Twelve heat-shrink splice sleeves, 60 mm long and 2.4 to 3.0 mm across, have to be held parallel on the floor of a fibre tray, pressed in and lifted out by finger. At least four places must also grip sleeves 40 mm long. The floor has two keepers on its centreline, facing each other 37.4 mm apart. The front one is a fixed lip 6.3 mm wide that reaches 1.1 mm back, its underside 1.45 mm above the floor. The rear one is a sprung hook 5.8 mm wide that reaches 0.65 mm forward at 6.75 mm. Headroom is 10 mm. The holder may extend 4 mm ahead of the lip's face and 50 mm behind it, and fibre must be free to leave at both ends of the sleeves. It works indoors in UL94 V-0 material; 200,000 are needed a year.

With 10 mm of headroom the sleeves can lie two high, so six slots hold twelve and the plate is only 42 mm deep. It is injection moulded in V-0 ABS, whose teeth serve as the springs.

The teeth are 0.95 mm thick and 9 mm high. A slot is 3.05 mm wide at the root and 2.2 mm at the mouth. A 3.0 mm sleeve bends each tooth 0.4 mm, 7 mm above the plate: 1.5 x 0.95 x 0.4 / 7² = 1.2% strain, which ABS recovers from. Saddles lift the lower sleeve to 2.5 mm, so the upper one sits where the teeth lean in.

The three rear slots grip 9 to 13 mm either side of the middle and so hold six short sleeves. Their teeth are split, so no half serves two slots. The front slots grip at 24 mm, for long sleeves.

A 1.2 mm plate edge goes under the lip, and a ridge 6.5 mm high snaps under the hook. Windows in the plate let the mould form the leaning faces without slides.

The model, in FreeCAD:

```python
"""Splice holder.

x = 0 is the tray's centreline, y = 0 the plate's front edge, 1.4 mm ahead of the lip's face, and z = 0 the tray's floor.
"""

import FreeCAD as App
import Part
from FreeCAD import Vector
from math import radians, sin, tan

THIN = 1.2
FIT = 0.1
DRAFT, SHUT_OFF, ROOT_R = 0.5, 3, 0.4
DEPTH = 181
HOLDER_R = 0.9
HOLDER_PLAN = [(15, 0), (18.5, 2), (29, 2), (29, 38.5), (19.5, 38.5), (16, 42)]
TOOTH_Y, TOOTH_PITCH, TOOTH_T, TOOTH_W, TOOTH_H = 2, 4, 0.95, 6.5, 9
INNER_X, OUTER_X, BAY_T = 11, 24, 2
BAY_PLACES, FRONT_SLOTS, REAR_PLACES = (0, 2, 4), (1, 3, 5), (6, 7, 8, 9)  # in pitches
KNEE_Z, LEAN, LEAD_H, LEAD_W = 3, 0.42, 0.8, 0.5  # the teeth lean in over their slot and spring on the upper sleeve
SPLIT_W = 1  # a tooth between two slots is split, and each half leans over one of them
HALF_TOOTH_X = (TOOTH_W + SPLIT_W) / 4
SADDLE, SADDLE_H = (2, 1), 2.5  # two saddles in each slot lift the sleeves to where the teeth can give
KEEPER_W = 6.5
KEEPER_H = 6.5
KEEPER_FRONT, KEEPER_REAR = 1.5, TOOTH_Y + REAR_PLACES[-1] * TOOTH_PITCH - TOOTH_T / 2 + THIN


def drafted_block(x, y, width, length, height, draft):
    """A block centred on (x, y) that stands on z = 0 and narrows upward by the draft."""
    wires = []
    for z in (0, height):
        dx = width / 2 - z * tan(radians(draft))
        dy = length / 2 - z * tan(radians(draft))
        corners = [Vector(x + i * dx, y + j * dy, z) for i, j in ((-1, -1), (1, -1), (1, 1), (-1, 1))]
        wires.append(Part.makePolygon([*corners, corners[0]]))
    return Part.makeLoft(wires, True, True)


def rounded_wire(points, radius, inset, z):
    """A counterclockwise outline with rounded corners, set in by inset about the same corner centres."""
    corners = [Vector(x, y, z) for x, y in points]
    arcs = []
    for i, corner in enumerate(corners):
        back = (corners[i - 1] - corner).normalize()
        ahead = (corners[(i + 1) % len(corners)] - corner).normalize()
        middle = (back + ahead).normalize()
        half = back.getAngle(ahead) / 2
        centre = corner + middle * (radius / sin(half))
        convex = ahead.cross(back).z > 0
        r = radius - inset if convex else radius + inset
        start, end = [
            centre + (corner + way * (radius / tan(half)) - centre) * (r / radius)
            for way in (back, ahead)
        ]
        arcs.append(Part.Arc(start, centre - middle * r, end))
    edges = []
    for i, arc in enumerate(arcs):
        following = arcs[(i + 1) % len(arcs)]
        edges += [arc.toShape(), Part.LineSegment(arc.EndPoint, following.StartPoint).toShape()]
    return Part.Wire(edges)


def tooth(width):
    """A holder's tooth that leans toward +y, and the window under it; their sides share one taper."""
    face = [(TOOTH_T / 2, 0), (TOOTH_T / 2 + KNEE_Z * tan(radians(DRAFT)), KNEE_Z), (TOOTH_T / 2 + LEAN, TOOTH_H - LEAD_H)]
    blade = [*face, (TOOTH_T / 2 + LEAN - LEAD_W, TOOTH_H), (LEAN + FIT / 2 - TOOTH_T / 2, TOOTH_H), *[(y - TOOTH_T, z) for y, z in face[1::-1]]]
    room = [(TOOTH_PITCH / 2 + LEAD_W + FIT, 0), (TOOTH_PITCH / 2 + FIT, TOOTH_H - LEAD_H), *face[::-1]]
    plan = drafted_block(0, 0, width, 2 * TOOTH_PITCH, TOOTH_H, SHUT_OFF)
    solids = []
    for outline in (blade, room):
        profile = Part.makePolygon([Vector(-width, y, z) for y, z in [*outline, outline[0]]])
        solids.append(Part.Face(profile).extrude(Vector(2 * width, 0, 0)).common(plan).Solids[0])
    return solids


def holder_overhangs():
    """The teeth: a pair at each end of a front slot, and split ones along the rear slots."""
    def places(x, place, way):
        return [(Vector(side * x, TOOTH_Y + place * TOOTH_PITCH, 0), 90 - 90 * way) for side in (1, -1)]
    return [(tooth(TOOTH_W), [p for i in FRONT_SLOTS for way in (1, -1) for p in places(OUTER_X, i - way / 2, way)]),
            (tooth((TOOTH_W - SPLIT_W) / 2), [p for i in REAR_PLACES for way in (1, -1) for p in places(INNER_X + way * HALF_TOOTH_X, i, way * (-1) ** i)])]


def placed(shape, position, angle):
    """The shape turned about z and moved to its position."""
    return shape.rotated(Vector(0, 0, 0), Vector(0, 0, 1), angle).translated(position)


outline = [*HOLDER_PLAN, *[(-x, y) for x, y in HOLDER_PLAN[::-1]]]
plate = Part.makeLoft(
    [rounded_wire(outline, HOLDER_R, z * tan(radians(DRAFT)), z) for z in (0, THIN)], True, True
)
bays = [
    drafted_block(x, TOOTH_Y + i * TOOTH_PITCH, TOOTH_W, BAY_T, TOOTH_H, SHUT_OFF)
    for i in BAY_PLACES for x in (INNER_X, -INNER_X)
]
slots = [*FRONT_SLOTS, *(i + 0.5 for i in REAR_PLACES[:-1])]
saddles = [
    drafted_block(side * (INNER_X + (-1) ** k * HALF_TOOTH_X), TOOTH_Y + i * TOOTH_PITCH, *SADDLE, SADDLE_H, DRAFT)
    for k, i in enumerate(slots) for side in (1, -1)
]
strike = drafted_block(0, KEEPER_REAR - THIN / 2, KEEPER_W, THIN, KEEPER_H, DRAFT)

# the bays' roots on the plate
holder = plate.multiFuse(bays).removeSplitter()
roots = []
for edge in holder.Edges:
    c = edge.CenterOfMass
    if abs(c.x) < 14.5 and 0.5 < c.y < 20 and abs(c.z - THIN) < FIT:
        roots.append(edge)
holder = holder.makeFillet(ROOT_R, roots)

# the keeper's notches, front and rear, widen toward the top
for y, reach in ((0, KEEPER_FRONT), (DEPTH, DEPTH - KEEPER_REAR)):
    notch = drafted_block(0, y, KEEPER_W + 4 * FIT, 2 * reach, THIN, -DRAFT)
    holder = holder.cut(notch)

overhangs = holder_overhangs()
blades = [placed(blade, *place) for (blade, _), places in overhangs for place in places]
rooms = [placed(room, *place) for (_, room), places in overhangs for place in places]
holder = holder.multiFuse([strike, *saddles, *blades]).removeSplitter()
holder = holder.cut(rooms).removeSplitter()

result = holder
Part.show(result)
```
